Needed: 200 a year of a fixed pivot for an intermediate gear in a crawler's drive. It stands out from the flat inner face of an aluminium side cover, which is the datum.
- The cover has an 8 mm bore, 8 mm deep.
- The gear turns on a bronze bush, 10 mm bore, 14 mm outside, 8 mm long, whose middle is 4.2 mm from the face.
- The pivot must also keep the gear from wandering off, with a few tenths of end play.
- A sheet guard lies 9.5 mm from the face, with an opening 16 mm high round the pivot. At half of the pivots a motor lies behind that opening, 9.8 mm from the face.
- Peak load on the bush is 1.1 kN sideways, at about 23 rpm, in grease.

One turned piece does three jobs. Its end is 8.03 mm across and 7.5 mm long and presses into the cover. The journal is 9.96 mm, so the step between them seats on the cover's face and fixes how far the pin goes in. A 1 mm thick head holds the gear on.

The journal is 8.4 mm long, which leaves the 8 mm bush 0.4 mm of end play. The head is 13.5 mm across, less than the bush's outside, so it rubs on bronze and not on the gear. It ends 9.4 mm from the face.

The weakest section is where the pin enters the cover: 1,100 N × 4.2 mm over an 8 mm round gives about 92 MPa. Type 303 stainless carries that in its soft state and turns cleanly to a smooth journal. A chamfer of 0.4 mm starts the press fit.

CAD program (build123d, mm):

```python
"""Idler pin."""

from build123d import *

LEAD = 0.4  # lead-in chamfer
PRESS, RUN = 0.03, 0.04  # on the shaft: over size to press, under size to run
IDLER_BUSH, IDLER_PIN_D, IDLER_PIN_L = (10, 14, 8), 8, 7.5


def half_section(*corners):
    """The half section of a round piece through (diameter, z) or (diameter, z, chamfer)."""
    points, cut_points = [Vector(corner[0] / 2, corner[1]) for corner in corners], []
    for k, (point, corner) in enumerate(zip(points, corners)):
        neighbours = (points[k - 1], points[(k + 1) % len(points)])
        cut_points += [point + (other - point).normalized() * corner[2] for other in neighbours] if len(corner) == 3 else [point]
    with BuildSketch(Plane.XZ) as sketch:
        Polygon(*cut_points, align=None)
    return sketch.sketch


journal, length = IDLER_BUSH[0] - RUN, IDLER_BUSH[2] + 0.4
with BuildPart() as pin:
    revolve(half_section((0, -length - 1), (13.5, -length - 1, 0.3), (13.5, -length), (journal, -length), (journal, 0), (IDLER_PIN_D + PRESS, 0),
                         (IDLER_PIN_D + PRESS, IDLER_PIN_L, LEAD), (0, IDLER_PIN_L)), Axis.Z)

result = pin.part
```
